A smooth steel feed roller, 168 mm in diameter with a face from 106 to 396 mm above ground datum, carries sticky crop round with it at about 220 rpm. This part must peel that crop off and also form the right wall of the crop channel, between a deck at 97 mm and a tray at 400 mm. It bolts to two posts with M8 bolts 110 mm apart, 100 mm above the deck; the nearer bolt is 60 mm from the line where the part meets the roller. There it points against the roller's motion, 22 degrees off the tangent. Crop pushes with up to 500 N at each bolt, and grit wears the edge. The need is 150 a year.

One plate does both jobs: a wall 230 mm long and 297 mm high, 5 mm thick. Standing 2 mm above the deck, it ends level with the top of the roller's face, 4 mm below the tray.

Mild steel would lose its edge to grit, so the plate is C45, laser cut, with only the scraping edge induction hardened to 52 HRC. The rest stays tough.

The edge is bevelled at 30 degrees down to a 1 mm land. The land keeps the hardened edge from chipping, and the bevel is ground after hardening.

The two bolt holes are slots 9 mm wide with 10 mm between end centres. They give 5 mm of travel each way, to set the edge 0.8 mm off the roller and to follow wear. The nearest slot ends 50 mm from the edge, outside the hardened strip.

The part in CadQuery (millimetres):

```python
"""Scraper, drawn lying flat.

As fitted, +y is up and y = 0 is the plate's foot, 99 mm above the ground.
x = 0 is midway between the bolts, the scraping edge is at -x,
and the face at z = 0 lies against the posts.
"""

from math import radians, tan
import cadquery as cq

CLEAR = {8: 9, 10: 11, 12: 13.5, 24: 24.5}
POST_HOLE = 100
POST_PITCH = 110
SIDE_T = 5
SIDE_GAP = 2
SCRAPER_L = 230
SCRAPER_H = 297
SCRAPER_SLOT = 10
SCRAPER_BEVEL = 30
SCRAPER_LAND = 1
SIDE_HOLES = [(side * POST_PITCH / 2, POST_HOLE - SIDE_GAP) for side in (-1, 1)]

half, bevel = SCRAPER_L / 2, (SIDE_T - SCRAPER_LAND) / tan(radians(SCRAPER_BEVEL))

slots = (
    cq.Workplane("XY")
    .pushPoints(SIDE_HOLES)
    .slot2D(SCRAPER_SLOT + CLEAR[8], CLEAR[8])
    .extrude(SIDE_T)
)
scraper = (
    cq.Workplane("XZ")
    .polyline([
        (bevel - half, 0),
        (half, 0),
        (half, SIDE_T),
        (-half, SIDE_T),
        (-half, SIDE_T - SCRAPER_LAND),
    ])
    .close()
    .extrude(-SCRAPER_H)
    .cut(slots)
)

result = scraper
```
